The robot's thigh has a load-bearing plate on each side. A rim hides the plate's edge and holds a pull-off outer cover. Please design the rim's lower length, up to 178 mm above the knee axis; another piece carries on from there. One shape must fit both sides, turned half round.

X counts outward from the leg's middle, heights from the knee axis.
- Plate: X 61 to 73, 92 mm wide. On the left it has 3.4 mm holes at 75 up, 22 behind, and 120 up, 22 ahead. Round them it is recessed from outside and only 4 mm thick, X 61 to 65; the screw heads bear there.
- Knee drive: 112 mm across, turns inside X 59.
- Cross brace: 12 thick, 80 high, centred 178 up and 31 ahead on both sides, ends at X 61.
- Cover: carries a flat steel ring, 1 mm thick and 11.5 wide, whose inner face lies at X 84. Its outline is tight round a 62 mm radius centred 4 up and a 72 mm radius at 365 up. It has 3.8 mm holes at 120 up, 59 ahead and behind.

The cover comes off by hand. 100 a year.

A hollow, double-curved frame in a hundred copies suits sintered PA12, which needs no mould. It is smoothed and painted.

The rim is a shallow tub from X 49 to 84, with sides of about 2.5 mm and a web and flange of 2 mm. Its inner web has a 115 mm hole, which leaves the turning knee drive 1.5 mm all round. Two bosses stand on the web and meet the plate at X 61. Tapping screws of 2.9 mm go through the plate into them.

The brace lies ahead of the axis on both sides, but the piece is turned half round for the right one. So the web is notched for the brace both ahead and behind, with 1 mm of room.

A 10 mm flange faces the cover. Two 8 mm magnets, bonded in pockets 40 mm up, pull on the steel ring. Two 3 mm pegs at 120 mm enter its holes and take the sideways load, so that the magnets only have to hold.

CAD program (build123d, mm):

```python
"""Knee rim."""

import math
from dataclasses import dataclass, replace
from functools import cache
from build123d import *

THIGH = 365
WALL = 2
THIGH_RIM_ROWS = ((49, 60, 68, -5), (52, 63, 70, -5), (59, 68, 72, -3), (71, 72, 72, -3), (81, 74, 66, 1), (84, 73, 63, 4))  # X, radius at the hip, radius and centre at the knee
RIM_HOLE_X = 55  # in the thigh rim's inner chamfer, level with knee and hip
SPAR_X = 61
BRACE_Y, BRACE_Z, BRACE_T, BRACE_H = -31, 178, 12, 80
THIGH_FACE_X = THIGH_RIM_ROWS[-1][0]
MAGNET_D, MAGNET_T = 8, 3


@dataclass(frozen=True)
class Motor:
    """A frameless motor and what sits on its shaft. Depths count back from the housing's front face."""
    name: str
    stator_d: float
    stack: float
    winding: float
    gap_d: float
    rotor_bore: float
    length: float
    bearing: str
    tube_d: float
    hub: float
    flat: float
    brake: float
    brake_d: float
    post_r: float
    lead_r: float
    board_d: float
    phase_d: float
    plug_angle: float
    inner_plug: float
    outer_plug: float

    stack_front = property(lambda m: 3 + m.winding)
    stack_back = property(lambda m: m.stack_front + m.stack)
    room = property(lambda m: m.stack_back + m.winding + 1)
    journal_d = property(lambda m: BEARINGS[m.bearing][0])
    end_d = property(lambda m: m.journal_d - 1)
    flat_x = property(lambda m: m.end_d / 2 - m.flat)
    groove_d = property(lambda m: CIRCLIPS[m.end_d][0])
    groove_w = property(lambda m: CIRCLIPS[m.end_d][1] + CLIP_PLAY)
    groove_z = property(lambda m: WAVE_Z + m.hub - CLIP_EDGE - m.groove_w)
    disc_d = property(lambda m: min(m.brake_d - 5, 2 * m.lead_r - 6))
    encoder = property(lambda m: m.length + m.brake + 0.5)
    board = property(lambda m: m.length + m.brake + 7)
    standoff = property(lambda m: m.brake + 4)
    plug_z = property(lambda m: BOARD_T + 2.5)
    socket_r = property(lambda m: max(m.lead_r, m.post_r - 1))
    brake_plug_r = property(lambda m: m.post_r - 1)
    board_bore = property(lambda m: max(m.tube_d, 10))
    output_ring_r = property(lambda m: 0.75 * m.board_bore + 0.5)
    motor_ring_r = property(lambda m: m.post_r - 4)
    brake_angle = property(lambda m: m.plug_angle + 120)


@dataclass(frozen=True)
class Drive:
    """A strain wave reducer with its motor. The output face lies on z = 0 and looks up. Rated and peak stay within the gear's limits for average and repeated peak torque."""
    name: str
    motor: Motor
    size: int
    ratio: int
    d: float
    length: float
    bearing_w: float
    case_screws: tuple  # name, grip, bolt circle, count, and the first one's angle if any
    output_d: float
    output_screws: tuple
    pilot_d: float
    dowel_d: float
    rated: float
    peak: float
    long_cup: bool = False
    bare: bool = False

    pitch_r = property(lambda d: d.size * 1.27)
    bearing_back = property(lambda d: -d.bearing_w - (5 if d.bare else 1))
    cup_end = property(lambda d: (2 if d.bare else 2.5) - d.length)
    tube = property(lambda d: f"{'Shoulder' if d.long_cup else d.motor.name} cable tube")


BEARINGS = {"6805": (25, 37, 7), "6802": (15, 24, 5), "6801": (12, 21, 5), "6800": (10, 19, 5)}
SEATS = {name: round(outside + 0.01, 2) for name, (_, outside, _) in BEARINGS.items()}  # G6: the outer rings slide in
LEG_MOTOR = Motor("Leg", stator_d=85, stack=13, winding=5.5, gap_d=63, rotor_bore=51, length=34, bearing="6805", tube_d=18, hub=14, flat=1, brake=11, brake_d=66, post_r=37, lead_r=37,
                  board_d=82, phase_d=2, plug_angle=310, inner_plug=16, outer_plug=30)
LEG_DRIVE = Drive("Leg", LEG_MOTOR, size=32, ratio=160, d=112, length=44, bearing_w=22, case_screws=("ISO4762 M5x40", 31, 100, 8), output_d=84, output_screws=("ISO4762 M6x16", 6, 66, 8), pilot_d=SEATS["6805"], dowel_d=6, rated=150, peak=260)
WAVE_Z = 4.5  # the shoulder that the wave generator sits on
CIRCLIPS = {24: (22.9, 1.2, 4.4, 3), 14: (13.4, 1, 3.5, 2.1), 11: (10.5, 1, 3.3, 1.8)}  # DIN 471: groove, thickness, lug and back for each shaft
CLIP_PLAY, CLIP_EDGE = 0.1, 2  # the groove is this much wider than the ring, and this far from the shaft's end
BOARD_T = 1.6


def belt_line(a, ra, b, rb):
    """The outline drawn tight round two circles."""
    a, b = Vector(*a), Vector(*b)
    way = (b - a).normalized()
    turn = math.degrees(math.acos((ra - rb) / (b - a).length))
    left, right = way.rotate(Axis.Z, turn), way.rotate(Axis.Z, -turn)
    return Wire([Edge.make_three_point_arc(a + left * ra, a - way * ra, a + right * ra), Edge.make_line(a + right * ra, b + right * rb),
                 Edge.make_three_point_arc(b + right * rb, b + way * rb, b + left * rb), Edge.make_line(b + left * rb, a + left * ra)])


UP = Location()
LEFT, FRONT = Plane.YZ.location, Plane.XZ.location
RIGHT = Rot(0, 0, 180) * LEFT
BOTH = (1, -1)
CUT, KEEP = Mode.SUBTRACT, Mode.INTERSECT
FAR = 600


def facing(plane, wire):
    face = Face(wire)
    return plane * (face if face.normal_at().Z > 0 else -face)


def profile(plane, *corners):
    """A polygon on the plane; a corner (u, v, r) is rounded."""
    points, ends, edges = [Vector(*corner[:2]) for corner in corners], [], []
    for k, corner in enumerate(corners):
        here = points[k]
        back, ahead = (points[k - 1] - here).normalized(), (points[(k + 1) % len(points)] - here).normalized()
        radius, half = corner[2] if len(corner) > 2 else 0, math.radians(back.get_angle(ahead)) / 2
        ends.append((here + back * radius / math.tan(half), here + ahead * radius / math.tan(half)))
        if radius:
            edges.append(Edge.make_three_point_arc(ends[k][0], here + (back + ahead).normalized() * radius * (1 / math.sin(half) - 1), ends[k][1]))
    edges += [Edge.make_line(ends[k - 1][1], ends[k][0]) for k in range(len(ends)) if (ends[k - 1][1] - ends[k][0]).length > 1e-6]
    return facing(plane, Wire.combine(edges)[0])


def window(plane, u, v, width, height, radius):
    return profile(plane, *((u + a * width / 2, v + b * height / 2, radius) for a, b in ((1, 1), (-1, 1), (-1, -1), (1, -1))))


def block(x=(-FAR, FAR), y=(-FAR, FAR), z=(-FAR, FAR)):
    return Solid.make_box(x[1] - x[0], y[1] - y[0], z[1] - z[0], Plane((x[0], y[0], z[0])))


def rod(d, z0, z1, place=UP):
    return Solid.make_cylinder(d / 2, z1 - z0, Plane(place * Pos(0, 0, z0)))


def round_body(*corners, place=UP):
    """A body of revolution from its (radius, z) corners."""
    return place * Solid.revolve(profile(Plane.XZ, *corners), 360, Axis.Z)


def cut_from(shell, keep, *remove, place=UP):
    """One piece of a shell: the main solid that lies in keep, less the rest."""
    with BuildPart() as piece:
        add(shell)
        add(keep, mode=KEEP)
        for tool in remove:
            add(tool, mode=CUT)
        add(place * piece.solids().sort_by(SortBy.VOLUME)[-1], mode=Mode.REPLACE)
    return piece.part


@dataclass(frozen=True)
class Screws:
    """Screws of one size. Each seat is the face that a head bears on, and grip is the thickness clamped."""
    name: str
    grip: float
    seats: list

    kind = property(lambda s: s.name.split()[0])
    d = property(lambda s: float(s.name.split()[1].lstrip("M").split("x")[0]))
    length = property(lambda s: float(s.name.split("x")[1]))

    def placed(self, place):
        return replace(self, seats=[place * seat for seat in self.seats])

    def seen_from(self, place):
        return self.placed(place.inverse())


def screws(name, grip, mouths):
    """Screws given by the mouths of the threads that they go into."""
    return Screws(name, grip, [mouth * Pos(0, 0, grip) for mouth in mouths])


def pilot_holes(*sets):
    """Holes in plastic for screws that form their own thread."""
    add([rod(round(0.8 * s.d, 1), -s.length - 1, -s.grip, seat) for s in sets for seat in s.seats], mode=CUT)


def bosses(s, reach):
    """Bosses from a cover's wall to the frame: the screws go in from behind."""
    return [rod(round(2.7 * s.d), -s.grip - reach, -s.grip, seat) for seat in s.seats]


AT_HIP = Pos(0, 0, THIGH)
KNEE_RIM_SCREWS, HIP_RIM_SCREWS = (screws("TAPPING 2.9x13", 4, [Pos(SPAR_X, y, z) * LEFT for y, z in spots]) for spots in (((22, 75), (-22, 120)), ((22, 240), (-22, 290))))
LEG_OPENING = LEG_DRIVE.d + 2


def rim_face(inset, x=THIGH_FACE_X):
    _, hip, knee, centre = THIGH_RIM_ROWS[-1]
    return facing(Plane.YZ.offset(x), belt_line((0, centre), knee - inset, (0, THIGH), hip - inset))


def on_rim(*heights):
    """Places on the rim's outer flange, at its front and its back."""
    _, hip, knee, _ = THIGH_RIM_ROWS[-1]
    return [Pos(THIGH_FACE_X, s * (knee + (hip - knee) * z / THIGH - 7.5), z) for z in heights for s in BOTH]


COVER_MAGNETS, COVER_PEGS = [at * RIGHT for at in on_rim(40, 330)], [at * LEFT for at in on_rim(120, 250)]


@cache
def thigh_rim():
    def hoops(inset):
        last = len(THIGH_RIM_ROWS) - 1
        return [facing(Plane.YZ.offset(x + (k == 0) * min(inset, WALL) - (k == last) * min(inset, WALL)), belt_line((0, centre), knee - inset, (0, THIGH), hip - inset))
                for k, (x, hip, knee, centre) in enumerate(THIGH_RIM_ROWS)]
    with BuildPart() as rim:
        loft(hoops(0), ruled=True)
        loft([face for k, face in enumerate(hoops(2.5)) if k != 1], ruled=True, mode=CUT)
        extrude(rim_face(10, THIGH_FACE_X - 3), 4, mode=CUT)
        add([*(rod(MAGNET_D + 4, 0, MAGNET_T + 1.5, at) for at in COVER_MAGNETS), *(round_body((0, 0), (1.5, 0), (1.5, 1.5), (1, 2.5), (0, 2.5), place=at) for at in COVER_PEGS)])
        add([rod(MAGNET_D + 0.3, 0, MAGNET_T, at) for at in COVER_MAGNETS], mode=CUT)
        add([tool for at in (UP, AT_HIP) for tool in (rod(LEG_OPENING + 1, 40, 56, at * LEFT), rod(3.5, -80, 80, at * Pos(RIM_HOLE_X, 0, 0) * FRONT))], mode=CUT)
        extrude([window(Plane.YZ.offset(40), s * BRACE_Y, BRACE_Z, BRACE_T + 2, BRACE_H + 2, 1) for s in BOTH], 16, mode=CUT)  # either hand
        add(bosses(KNEE_RIM_SCREWS, 11) + bosses(HIP_RIM_SCREWS, 11))
        pilot_holes(KNEE_RIM_SCREWS, HIP_RIM_SCREWS)
    return rim.part


result = cut_from(thigh_rim(), block(z=(-FAR, BRACE_Z)))
```
